Each arm of a palm-size robot is a hollow shell in two halves, meeting at y 0. This is the half without pins, on the rear side of one arm; turned half round, it fits the other. Need: 200,000 a year.

Interfaces, from the body's lowest point, x outward, z up, mm:
- The mating half's two pins, about 1.6 across and 2.5 long, at (25.5, 27.3) and (27, 18.5).
- The round body, 41.2 wide at z 20.5. The arm hangs beside it without rubbing.
- A notch in the body's side at (20.15, 26.5), its axis rising outward by 12°: 5.5 wide front to back, shared equally by both halves, and 12.1 high. The body's wall there ends 3.65 inward. The body's own halves close round it.
- Nothing beyond x 37.

A hand may pull the arm's tip with 70 N, front to back. The arm doesn't move.

The shoulder takes the load, so it sets the solid part. Both halves together form a key of 5.4 × 12 mm. 70 N at the tip, 13.7 mm out from the body's side, gives 960 N·mm / 58.3 mm³ = 16.5 MPa. At the arm's lower end, 16 mm from the key's axis, it twists the key by about 13 MPa. Bonded ABS bears both. The arm's inner wall, on which the key stands, is 2.5 mm thick and spans about 2.4 mm from the key to the dome on each side. Taken as two strips 12 mm high, clamped at the dome, it bends with about 158 N·mm in each: 158 / 12.5 mm³ = 13 MPa, in a sharp corner. At 1.5 mm, like the rest of the shell, it would reach 158 / 4.5 mm³ = 35 MPa there, and ABS yields at about 40. One of the strips is the mating half's, so its designer is asked to make that wall 2.5 mm thick too. This half carries 2.7 mm of the key's width. Behind the body's wall the key widens to a head, 4 mm deep in this half and 1.6 mm thick, so the closed body traps the arm.

The rest is a dome 7 mm deep with a 1.5 mm wall, reaching x 34. Its inner side follows the body at a distance of 0.2 mm at the seam and about 1 mm at y 5, where the body curves away; its edge is rounded by 1.3 mm.

Two bosses, 3.6 mm across at the seam, take the pins in 1.7 mm sockets, 4.4 mm deep. The upper one stands only 0.9 mm from the inner wall, too little for the mould's steel between them, so a web 2 mm high joins the two.

Injection moulding in ABS suits the volume, and lets the halves be solvent-bonded.

The part in CadQuery (millimetres):

```python
"""Arm socket half."""

import math
import cadquery as cq

SKIN_DRAFT, CORE_DRAFT = 2, 0.6  # degrees
PLAY, BOND = 0.1, 0.05  # between moulded pieces; a bond line
PIN_D = 1.6
PIN_BOSS_D = 3.6  # round its hole in the rear half
BODY_R, BODY_Z, BODY_UP, BODY_FULL = 20.6, 20.5, 20, (2.45, 2.2)
ARM = ((14, 28), (13.2, 34.6), (18.2, 36.9), (25.6, 34.4), (31, 28.8), (33.8, 20), (31.8, 13.6), (26, 11.3), (20.3, 13.8), (16.5, 20.5))  # round its seam, before the body's side is cut from it
ARM_APEX, ARM_DEPTH, ARM_WALL, ARM_GAP, ARM_EDGE = (25, 23.5), 7, 1.5, 0.2, 1.3
ARM_INNER_WALL = 2.5  # beside the body; the key stands on it
ARM_WEB = (23.3, 27, 2.4, 2)  # from that wall to the upper boss: its middle, width and height
ARM_PINS, ARM_HOLE_DEPTH = ((25.5, 27.3), (27, 18.5)), 4.4
SHOULDER_AT, SHOULDER_RISE = (20.15, 0, 26.5), 12
KEY_W, KEY_H, KEY_L, KEY_HEAD_W, KEY_HEAD_T = 5.4, 12, 3.8, 8, 1.6  # each arm's T-key, caught in the body's seam
SHOULDER = cq.Location(SHOULDER_AT, (0, 1, 0), -SHOULDER_RISE)


def tan(degrees):
    return math.tan(math.radians(degrees))


def oval(half, up, down, full, at=(0, 0), count=32):
    """Points round a full ellipse, from its lowest. full: 2 is an ellipse, 3 nearly a rounded square; above and below."""
    points = []
    for k in range(count):
        x, z = math.sin(2 * math.pi * k / count), -math.cos(2 * math.pi * k / count)
        reach = (abs(x) ** full[z < 0] + abs(z) ** full[z < 0]) ** (-1 / full[z < 0])
        points.append((at[0] + half * reach * x, at[1] + (up if z > 0 else down) * reach * z))
    return points


def section(points, y):
    """The smooth outline through those points, across Y at y."""
    edge = cq.Edge.makeSpline(
        [cq.Vector(x, y, z) for x, z in points],
        periodic=True,
        parameters=list(range(len(points) + 1)),
    )
    return cq.Wire.assembleEdges([edge])


def dome(points, apex, depth):
    """A loft that closes the outline at y = 0 over its apex."""
    rows = []
    for a in range(0, 85, 7):
        t = math.sin(math.radians(a))
        s = math.cos(math.radians(a)) * (1 - t * tan(SKIN_DRAFT))
        scaled = [(apex[0] + (x - apex[0]) * s, apex[1] + (z - apex[1]) * s) for x, z in points]
        rows.append(section(scaled, depth * t))
    return cq.Workplane(obj=cq.Solid.makeLoft(rows))


def pin(x, z, d, y0, y1):
    """A round boss or core along Y: d across at y0, and wider toward y1."""
    long = abs(y1 - y0)
    return cq.Solid.makeCone(
        d / 2, d / 2 + long * tan(CORE_DRAFT), long, cq.Vector(x, y0, z), cq.Vector(0, y1 - y0, 0)
    )


def bar(x, z, w, h, y0, y1):
    """A rib, pad or pocket along Y: w by h at y0, and larger toward y1."""
    grow = abs(y1 - y0) * tan(CORE_DRAFT)
    return (
        cq.Workplane("XZ", origin=(x, y0, z))
        .rect(w, h)
        .workplane(offset=y0 - y1)
        .rect(w + 2 * grow, h + 2 * grow)
        .loft(ruled=True)
    )


def body_outline(inset):
    return oval(BODY_R - inset, BODY_UP - inset, BODY_Z - inset, BODY_FULL, (0, BODY_Z))


def arm_outline(inset):
    edge = section(ARM, 0).Edges()[0]
    points = []
    for k in range(24):
        p, t = edge.positionAt(k / 24), edge.tangentAt(k / 24)
        points.append((p.x + t.z * inset, p.z - t.x * inset))
    return points


def flank(gap):
    """The side of the body, drawn out along Y with draft, against which the arm lies."""
    step = cq.Vector(tan(SKIN_DRAFT), 1, tan(SKIN_DRAFT) / 2)
    outline = section(body_outline(-gap), 0).translate(step * -1)
    return cq.Solid.extrudeLinear(outline, [], step * (ARM_DEPTH + 3))


def arm_half():
    room = dome(arm_outline(ARM_WALL), ARM_APEX, ARM_DEPTH - ARM_WALL).cut(flank(ARM_GAP + ARM_INNER_WALL))
    for x, z in ARM_PINS:
        room = room.cut(pin(x, z, PIN_BOSS_D, 0, ARM_DEPTH))

    key = (
        cq.Workplane(origin=(-KEY_L - 0.5, 0, -KEY_H / 2))
        .box(KEY_L + 0.5 + 0.6, KEY_W / 2, KEY_H, centered=False)
        .union(bar(-KEY_L - KEY_HEAD_T / 2 - BOND, 0, KEY_HEAD_T, KEY_H - 2 * PLAY, KEY_HEAD_W / 2, 0))
    )

    return (
        dome(arm_outline(0), ARM_APEX, ARM_DEPTH)
        .cut(flank(ARM_GAP))
        .faces("%EXTRUSION")
        .edges()
        .filter(lambda e: abs(e.Center().y) > 1)
        .fillet(ARM_EDGE)
        .cut(room)
        .union(cq.Workplane(obj=key.val().moved(SHOULDER)))
    )


arm = arm_half().union(bar(*ARM_WEB, 0, ARM_DEPTH - ARM_WALL))
for x, z in ARM_PINS:
    arm = arm.cut(pin(x, z, PIN_D + PLAY, ARM_HOLE_DEPTH, 0))

result = arm
```
